- Screw that pulls a sliding jaw against a camera plate. A plastic knob is moulded onto its outer end.
- Datum: the jaw's outer face, z outward.
- Jaw: aluminium, 6.1 mm thick, hole 5.35 mm at that face.
- Carrier: M5 × 0.8 thread, 6.5 mm long. Its inner end is at z = −20.2 mm with the jaw open, and 6.8 mm nearer with it closed.
- The knob must not unscrew past the open position.
- Room: with the clamp closed, a boss stands at z = −22.6 mm.
- Knob: needs a grip on about 17 mm of shank.
- Load: 300 N pull, 0.3 N m, several times a day, outdoors.
- 20,000 a year.

A plastic knob rubbing on the jaw would wear and creep under 300 N, so the stud has its own steel collar, 8.8 mm across and 1.8 mm thick. Over the 5.35 mm hole it presses with 300 / 38 = 8 MPa.

A collar in the middle of a 40.8 mm pin would waste most of a turned bar. Upsetting it from wire wastes almost nothing at this quantity, and the M5 thread and the knurl are then rolled on. C10C is made for heading, and the pull is only 300 / 14.2 = 21 MPa in the thread.

Blackening alone won't keep rust off C10C outdoors, so the stud is zinc-plated, 5 µm thick, and passivated before the knob is moulded on. The zinc adds 0.02 mm to the thread's pitch diameter, which a 6g thread has room for.

The knurled end runs to z = 18.8 mm for the knob. At the other end a 3.2 mm groove takes an E-clip, which meets the carrier's thread boss when the jaw is fully open. The tip is at z = −22 mm, 0.6 mm short of the boss behind it when closed.

The model, in CadQuery:

```python
"""Clamp stud, zinc-plated 5 microns thick and passivated; its thread is 6g before plating."""

import cadquery as cq

JAW_X = 22.1
JAW_T = 6.1
STUD_BOSS_X = 8
STUD_D, STUD_PITCH, STUD_COLLAR_D, STUD_COLLAR_T, STUD_END = 5, 0.8, 8.8, 1.8, 18.8  # the steel collar bears on the jaw
E_CLIP_GROOVE, E_CLIP_D, E_CLIP_T = 3.2, 7, 0.6  # DIN 6799: it stops the knob with the jaw fully open
E_CLIP_Z = STUD_BOSS_X - JAW_X - JAW_T - E_CLIP_T
STUD_TIP, STUD_THREAD_END, STUD_BLANK_D = E_CLIP_Z - 1.2, -2 * STUD_PITCH, STUD_D - 0.65 * STUD_PITCH


def turned(*outline):
    """The solid of revolution about z of an outline of (radius, z)."""
    return cq.Workplane("XZ").polyline(outline).close().revolve(360, (0, 0, 0), (0, 1, 0))


def ring(bore, outside, length):
    return cq.Workplane("XY").circle(outside / 2).circle(bore / 2).extrude(length)


def stud_profile(thread_d):
    """The stud's outline with its thread at a diameter; its knurled end lies in the knob."""
    r, blank = thread_d / 2, STUD_BLANK_D / 2
    return [
        (0, STUD_TIP),
        (r, STUD_TIP),
        (r, STUD_THREAD_END),
        (blank, STUD_THREAD_END),
        (blank, 0),
        (STUD_COLLAR_D / 2, 0),
        (STUD_COLLAR_D / 2, STUD_COLLAR_T),
        (blank, STUD_COLLAR_T),
        (blank, STUD_END),
        (0, STUD_END),
    ]


def make_clamp_stud():
    groove = ring(E_CLIP_GROOVE, E_CLIP_D, E_CLIP_T + 0.05).translate((0, 0, E_CLIP_Z - 0.05))
    return turned(*stud_profile(STUD_D)).cut(groove)


result = make_clamp_stud()
```
